- Datum: deck top, rear left corner seen from behind; x right, y forward, z up.
- Wall between a wet plate area (right) and a controller (left); it also carries two drives.
- Deck: M3 threads x147 y66/114/190/280. A rubber strip, x139–155 y3–332, 0.5 mm thick, is squeezed to 0.4.
- Motors mount from the left at x157, shafts to the right: belt y30 z25.65, lift y148.5 z52.7. Pilot 22 mm, M3 on a 31 mm square.
- Belt idler: M5, y300 z25.65, adjustable 3 mm each way along y. Belt pull 18 N at motor stall.
- Cover posts, right side: M3, y23/157.5 z79. The cover's inside is at z92 to y184, then above a line to z36 at y332.
- Hall sensors, M3 studs 15 mm apart along y: left side y240 z12, reading a magnet on the right; right side y148.5 z67.7.
- Cable grommet 20 mm, y105 z62.
- 400 a year.

One wall can be both spill barrier and motor mount, so this is a 2 mm aluminium sheet with a single bend, laser-cut with all its holes.

- **Seal:** the foot runs 329 mm, the full length of the rubber strip, and presses it along its whole length. It points toward the controller, so its four screws are on the dry side.
- **Material:** one Hall sensor reads its magnet through the wall. Steel would divert the field; aluminium does not.
- **Drives:** both motors bolt flat to the web, with 22.3 mm holes round their pilots. The belt runs parallel to the web, so its 18 N pull acts mainly along the sheet, where it is stiff.
- **Tension:** the idler's slot, 11.3 x 5.3 mm, lets its screw slide 3 mm each way.
- **Outline:** the web is 87 mm high, 5 mm under the cover. From y 184 it slopes to 31 mm at the front to stay inside the falling cover.

CAD program (FreeCAD, mm):

```python
"""Bulkhead. The solid's x counts from the web's left face, which is x157 from the datum; its y and z count from the datum.
HINGE_Z, CRANK_Z, LIFT_SENSOR_Z, SLIDER_Z and PULLEY_Z count from the table under the feet, 55 mm below the datum."""

import FreeCAD as App
import Part
from FreeCAD import Vector

SHEET, BRACKET = 1.5, 2
M3_CLEAR = 3.4
BASE_D = 335
BASE_H = 45.5
FOOT_H = 8
DECK = FOOT_H + SHEET + BASE_H
GROMMET_HOLE = 20
TAPE_T = 0.5
BROW_Y = 184
SIDE_HOLES = (23, 157.5)
SIDE_HOLE_Z = 79
ROD_D = 6.35
POST_H = 25
HINGE_Z = DECK + POST_H + ROD_D / 2
ARM_TOP = 17
WEB_X, WEB_Y0, WEB_Y1, WEB_H, WEB_FOOT = 157, 2 * SHEET, BASE_D - 2 * SHEET, 87, 18
GASKET_GAP = 0.4
WEB_SCREWS = [(WEB_X - 10, y) for y in (66, 114, 190, 280)]
WEB_GROMMET = (105, 62)
NEMA17 = (42.3, 34, 31)
PILOT = 22
THROW = 14
ROLLER_R = 5
CRANK_Y = 148.5
ROLLER_H = ARM_TOP - SHEET - ROLLER_R
CRANK_Z = HINGE_Z + ROLLER_H + THROW  # the lift's crank raises a hinged arm by a roller; at the roller's lowest the arm lies level
SENSOR_HOLES = (-7.5, 7.5)
LIFT_SENSOR_Z = CRANK_Z + 15
SLIDER_Y = 210
SLIDER_Z = DECK + TAPE_T
SLIDER_H = 19.5
SLIDER_MAGNET = 11.5
HOME = 30
BELT_OUT = 6.75
BELT_GROOVE = (6.5, 1.1)
PULLEY_Y, IDLER_Y, PULLEY_Z = 30, 300, SLIDER_Z + SLIDER_H - BELT_GROOVE[1] + BELT_OUT
X, Y, Z = Vector(1, 0, 0), Vector(0, 1, 0), Vector(0, 0, 1)


def holes(d, depth, places, way=X):
    return [Part.makeCylinder(d / 2, depth, Vector(*place), way) for place in places]


def folded(thickness, start, corner, end):
    """The section of bent sheet from the corners of its outer face, which turns left at a right angle."""
    a = (corner - start).normalize()
    b = (end - corner).normalize()
    middle = (a - b).normalize()
    inner, outer = thickness, 2 * thickness
    centre = corner + (b - a) * outer

    def bend(r):
        return Part.Arc(centre - b * r, centre + middle * r, centre + a * r).toShape()

    return Part.Face(Part.Wire([
        Part.makeLine(start, centre - b * outer),
        bend(outer),
        Part.makeLine(centre + a * outer, end),
        Part.makeLine(end, end - a * thickness),
        Part.makeLine(end - a * thickness, centre + a * inner),
        bend(inner),
        Part.makeLine(centre - b * inner, start + b * thickness),
        Part.makeLine(start + b * thickness, start),
    ]))


def slot(length, width, y, z, depth):
    """A slot along y, cut along x."""
    r = width / 2
    y0, y1 = y - length / 2 + r, y + length / 2 - r
    wire = Part.Wire([
        Part.makeLine(Vector(0, y0, z - r), Vector(0, y1, z - r)),
        Part.Arc(Vector(0, y1, z - r), Vector(0, y1 + r, z), Vector(0, y1, z + r)).toShape(),
        Part.makeLine(Vector(0, y1, z + r), Vector(0, y0, z + r)),
        Part.Arc(Vector(0, y0, z + r), Vector(0, y0 - r, z), Vector(0, y0, z - r)).toShape(),
    ])
    return Part.Face(wire).extrude(X * depth)


WEB_SENSORS = [(SLIDER_Y + HOME, SLIDER_Z + SLIDER_MAGNET), (CRANK_Y, LIFT_SENSOR_Z)]

section = folded(
    BRACKET,
    Vector(-WEB_FOOT, WEB_Y0, GASKET_GAP),
    Vector(BRACKET, WEB_Y0, GASKET_GAP),
    Vector(BRACKET, WEB_Y0, WEB_H),
)
web = section.extrude(Y * (WEB_Y1 - WEB_Y0))

nose = Part.makePolygon([
    Vector(0, BROW_Y, WEB_H),
    Vector(0, WEB_Y1, 31),
    Vector(0, WEB_Y1, WEB_H),
    Vector(0, BROW_Y, WEB_H),
])
cuts = [Part.Face(nose).extrude(X * BRACKET)]  # under the falling cover
for y, z in ((PULLEY_Y, PULLEY_Z - DECK), (CRANK_Y, CRANK_Z - DECK)):
    cuts += holes(PILOT + 0.3, BRACKET, [(0, y, z)])
    half = NEMA17[2] / 2
    cuts += holes(M3_CLEAR, BRACKET, [(0, y + dy, z + dz) for dy in (-half, half) for dz in (-half, half)])
cuts.append(slot(11.3, 5.3, IDLER_Y, PULLEY_Z - DECK, BRACKET))  # the idler slides to tension the belt
cuts += holes(GROMMET_HOLE, BRACKET, [(0, *WEB_GROMMET)])
cuts += holes(M3_CLEAR, BRACKET, [(0, y, SIDE_HOLE_Z) for y in SIDE_HOLES])
cuts += holes(3, BRACKET, [(0, y + step, z - DECK) for y, z in WEB_SENSORS for step in SENSOR_HOLES])
cuts += holes(M3_CLEAR, BRACKET, [(x - WEB_X, y, GASKET_GAP) for x, y in WEB_SCREWS], Z)

result = web.cut(cuts).removeSplitter()
Part.show(result)
```
